Fingers carry a toy first-aid case, 1.3 N with its dressings, by an opening in its handle, whose two 0.2 mm board plies lie 1.5 mm apart on a soft core. This part makes the opening's edge comfortable on one face. From the case's floor and middle, the opening's corners on each side are (21.6, 171) with a radius of 50, (48, 180) and (48, 201) with 14, (37, 209) with 2, and (12.3, 205) with 130 mm. None of the opening may be lost. The handle's top edge is at 233.8 mm, with a 3.5 mm binding of its own. 200,000 a year, as light as can be.

The board's edges would cut into the fingers: the handle is only 1.5 + 2 x 0.2 = 1.9 mm thick. A foam ring of 1 mm on each face brings that to 3.9 mm and doubles the width that the fingers pull on.

The ring's inner edge follows the opening exactly, so the full opening stays free: 96 mm wide, 34 mm high in the middle and about 33 mm at the ears, where the lower edge has risen too. From there it reaches about 3.5 mm outward, enough for its adhesive to hold. Above the opening it still leaves at least 17 mm of bare board to the handle's own binding.

Self-adhesive foam is die-cut flat, hole and outline together. The outer corners are drawn with larger radii than the inner ones, and with smaller ones where the top edge bellies down, so that the band keeps roughly the same width round the bends. The shape is symmetrical and fits either face.

CAD program (FreeCAD, mm):

```python
"""Slot rim."""

import math

import FreeCAD as App
import Part
from FreeCAD import Vector

RIM_T = 1
RIM_W = 3.5
SLOT_W, SLOT_LOW, SLOT_EAR, SLOT_SAG = 96, 171, (37, 209), 4


def rounded(corners):
    """A closed outline through corners (x, y, radius)."""
    points = [Vector(x, y, 0) for x, y, r in corners]
    arcs = []
    for i, (x, y, r) in enumerate(corners):
        p = points[i]
        back = (points[i - 1] - p).normalize()
        ahead = (points[(i + 1) % len(points)] - p).normalize()
        half_angle = back.getAngle(ahead) / 2
        setback = r / math.tan(half_angle)
        middle = (back + ahead).normalize() * (r / math.sin(half_angle) - r)
        arcs.append((p + back * setback, p + middle, p + ahead * setback))

    edges = []
    for i, (start, middle, end) in enumerate(arcs):
        edges.append(Part.Arc(start, middle, end).toShape())
        edges.append(Part.LineSegment(end, arcs[(i + 1) % len(arcs)][0]).toShape())
    return Part.Face(Part.Wire(edges))


def both_sides(half):
    return [*half, *((-x, *rest) for x, *rest in reversed(half))]


def slot_outline(more=0):
    """The hand slot's corners: x, height, radius. Its upper edge bellies down between two ears."""
    x, (ear, top) = SLOT_W / 2 + more, SLOT_EAR
    return both_sides([
        (0.45 * x, SLOT_LOW - more, 50 + more),
        (x, SLOT_LOW + 9 - more * 0.7, 14 + more),
        (x, top - 8 + more * 0.5, 14 + more),
        (ear + more * 0.25, top + more * 1.1, 2 + more),
        (ear / 3, top - SLOT_SAG + more, 130 - more),
    ])


outer = rounded(slot_outline(RIM_W)).extrude(Vector(0, 0, RIM_T))
inner = rounded(slot_outline()).extrude(Vector(0, 0, RIM_T))
rim = outer.cut(inner)

result = rim
Part.show(result)
```
